- Seals the cover over two servo motors in a welding robot's forearm.
- Datum: rear edge of the casting's opening, on its centre line.
- Opening: 108 mm long, 48 mm wide, corner radius 10.
- The cover's flat rim runs from -5 to 129 mm and 43 mm to each side. Its two rear corners are cut off by 12 x 13 mm.
- M4 screws pass at 12 and 120 mm, 31 mm to each side.
- Both faces are machined flat. The cover is stiff, and is fitted with a gap of 0.8 mm.
- Outside: grinding grit and welding dust. Inside: motor warmth and traces of gear grease.
- The cover is opened for repairs, and the seal should come away whole.
- 800 a year.

Grease and warmth point to NBR. Sheet of 1 mm, squeezed to the 0.8 mm gap, is compressed by a fifth, which is enough between two machined faces. At 800 a year a steel-rule die cuts outline, window and holes in one stroke.

The outline lies 0.5 mm inside the cover's rim, so that no rubber shows or frays. The four 4.5 mm holes clear the M4 screws, which also keep the gasket in place while the cover goes on.

The narrow spot is the rear, where the casting leaves only 4.5 mm between opening and gasket edge. There the window starts 2 mm late. The strip becomes 6.5 mm wide and overhangs the opening a little, and it is less likely to tear when the cover is opened. The long sides and the front are at least 18 mm wide, screw holes apart.

CAD program (CadQuery, mm):

```python
"""Bay gasket. x runs forward along the forearm: the datum, the rear edge of the casting's opening, is at x = 562, y = 0. The face at z = 0 lies on the casting."""

import cadquery as cq


def grid(us, vs):
    return [(u, v) for u in us for v in vs]


CLEAR = {3: 3.4, 4: 4.5, 5: 5.5, 6: 6.6, 8: 9, 10: 11, 12: 13.5, 16: 18}
BULGE_TO = 555
FOREARM_END = 692
BAY_SCREWS = grid((574, 682), (-31, 31))
BAY_RIM = [(BULGE_TO + 2, -30, 6), (BULGE_TO + 14, -43, 6), (FOREARM_END - 1, -43, 4), (FOREARM_END - 1, 43, 4), (BULGE_TO + 14, 43, 6), (BULGE_TO + 2, 30, 6)]
BAY_WINDOW = (562, 670, -24, 24, 10)
GASKET = 1
INSET = 0.5

u0, u1, v0, v1, window_r = BAY_WINDOW
u0 += 2

window = (
    cq.Workplane("XY")
    .center((u0 + u1) / 2, (v0 + v1) / 2)
    .rect(u1 - u0, v1 - v0)
    .extrude(GASKET)
    .edges("|Z")
    .fillet(window_r)
)

gasket = (
    cq.Workplane("XY")
    .polyline([(u, v) for u, v, r in BAY_RIM])
    .close()
    .offset2D(-INSET, "intersection")
    .extrude(GASKET)
    .edges("|Z")
    .edges("not >X")
    .fillet(BAY_RIM[0][2] - INSET)
    .edges("|Z")
    .edges(">X")
    .fillet(BAY_RIM[2][2] - INSET)
    .cut(window)
)

screw_holes = cq.Workplane("XY").pushPoints(BAY_SCREWS).circle(CLEAR[4] / 2).extrude(GASKET)
gasket = gasket.cut(screw_holes)

result = gasket
```
